This fitting is glued into the left side of a foam fuselage and receives a plug-on wing. The datum is the main spar's axis at the joint face; positions are aft and up, in mm.

- Spars: 12 mm tube at (0, 0), 8 mm at (78, 0). Both slide through by hand and load the fitting with up to 75 N each.
- Connectors, centred at (-30, 0): one 5.2 x 11.5 mm upright, with a 2.54 x 10.2 mm strip 5.3 mm to each side. Bodies go 8 mm deep and are glued in, and leads leave inward.
- Wing pegs: 4 mm at (-46, 0) and (56, 8).
- Wing latch: a sprung tongue 8 mm wide, centred at 39 aft. Its top lies at 3.4 up, and its underside rises from 1.3 at the joint face to 2 at the tip. Its 1 mm upward barb has its catching face 24.3 mm inside the joint face. It is pressed down from inside to release.
- Room: the foam wall is 12 mm thick, with the bay behind it. The pocket reaches 12 mm down, and 16 mm up at -52, 20 at -32, 22 at 0, 21 at 43 and 16 at 88.
- 3,000 a year.

Foam can't hold spar fits, so one glass-filled nylon moulding carries all the interfaces and keeps their spacing. A 2.5 mm plate, 140 mm long, spreads the load over the foam.

Behind it, tubular bosses guide each spar over 12 mm. As the bores narrow inward, a spar bears mainly near the inner end. Even on 1 mm there, 75 N on the thinner spar presses with 75 / (8 x 1) = 9.4 N/mm², and this nylon bears about 100. The bores start 0.45 mm over the spar and taper for draft, with a wide lead-in so that the tubes find their way.

The connectors share a collar. Each drops past a lead-in on to a ledge, and its leads leave through a smaller window.

The latch runs in a sleeve that ends 24 mm behind the face, so the barb snaps over its inner edge with 0.3 mm of play. It catches by 0.85 mm, and the sleeve's floor limits how far the tongue can be bent. The peg holes have 0.15 mm of play.

The part in CadQuery (millimetres):

```python
"""Left root socket. x runs to the left from the fuselage's middle, y aft from its nose and z up from its skids; the brief's datum is at (62, 302, 82)."""

import math
import cadquery as cq


def slope(degrees):
    return math.tan(math.radians(degrees))


SIDES = (1, -1)  # left, right
DRAFT = 1
BAY_HALF = 50
POWER_FACE = (5.2, 11.5)
SIGNAL_X = 5.3
SIGNAL_PITCH = 2.54
SIGNAL_FACE = (SIGNAL_PITCH, 4 * SIGNAL_PITCH)
SOCKET_LONG = 8
SEAT_PLAY, SEAT_LEAD_IN, SEAT_LEDGE, SEAT_FLOOR = 0.25, 0.3, 0.5, 1.5
COLLAR = (17, 15.2)
WING_ROOT = 64.5
RIB_T = 2.5
SPAR_Z = 82
SPARS = [(302, 12, 560), (380, 8, 500)]  # y, diameter, length
PLUG_Y, LATCH_Y, LATCH_Z, LATCH = 272, 341, 84, (8, 1.4, 1)  # latch: width, thickness, barb
LATCH_CATCH = 38
LATCH_SLOT = 3.5
ROOT_PEGS, ROOT_PEG = [(256, 82), (358, 90)], (4, 8.5)  # they enter before the connectors

AFT = (0, 1, 0)
RIGHT = (-1, 0, 0)


def peg(at, along, d, length, draft):
    """A round pin or hole from at; it narrows as it goes."""
    return cq.Workplane(obj=cq.Solid.makeCone(d / 2, d / 2 - length * slope(draft), length, cq.Vector(*at), cq.Vector(*along)))


def collar(x, y, z, width, high, length, draft=DRAFT * 0.6):
    """A drafted rectangular body along x, to the right."""
    return cq.Workplane(cq.Plane((x, y, z), AFT, RIGHT)).rect(width, high).extrude(length, taper=draft)


CONNECTOR_ROW = [(0, POWER_FACE), *[(side * SIGNAL_X, SIGNAL_FACE) for side in SIDES]]

face, back = WING_ROOT - RIB_T, WING_ROOT - 2 * RIB_T
deep = back - BAY_HALF

socket = (
    cq.Workplane("YZ", origin=(back, 0, 0))
    .polyline([(250, 71), (390, 71), (390, 95), (345, 101), (300, 102), (270, 100), (250, 95)])
    .close()
    .extrude(RIB_T)
    .edges("|X")
    .fillet(4)
)

for y, d, _ in SPARS:
    socket = (
        socket.union(peg((back, y, SPAR_Z), RIGHT, d + 4.2, deep, DRAFT * 0.6))
        .cut(peg((face, y, SPAR_Z), RIGHT, d + 0.45, deep + RIB_T, DRAFT * 0.6))
        .cut(peg((face, y, SPAR_Z), RIGHT, d + 1.6, 1.2, 35))
    )

# Each connector passes a lead-in and goes down to a ledge at its depth, and its leads leave by a window.
length = SOCKET_LONG + SEAT_FLOOR
socket = socket.union(collar(back, PLUG_Y, SPAR_Z, *COLLAR, length - RIB_T))
for x, (width, high) in CONNECTOR_ROW:
    y = PLUG_Y + x
    wide, tall = width + SEAT_PLAY, high + SEAT_PLAY
    socket = (
        socket.cut(collar(face, y, SPAR_Z, wide, tall, SOCKET_LONG))
        .cut(collar(face, y, SPAR_Z, wide + 2 * SEAT_LEAD_IN, tall + 2 * SEAT_LEAD_IN, 2 * SEAT_LEAD_IN, 35))
        .cut(collar(face - SOCKET_LONG + 0.1, y, SPAR_Z, width - 2 * SEAT_LEDGE, high - 2 * SEAT_LEDGE, length - SOCKET_LONG + 0.1, 0))
    )

socket = socket.union(
    collar(back, LATCH_Y, LATCH_Z + 0.05, LATCH[0] + 4.2, LATCH_SLOT + 3.5, back - LATCH_CATCH)
).cut(collar(face, LATCH_Y, LATCH_Z + 0.05, LATCH[0] + 0.6, LATCH_SLOT, face - LATCH_CATCH))

socket = socket.cut(
    cq.Workplane("YZ", origin=(back, 0, 0)).pushPoints(ROOT_PEGS).circle((ROOT_PEG[0] + 0.15) / 2).extrude(RIB_T)
)

result = socket
```
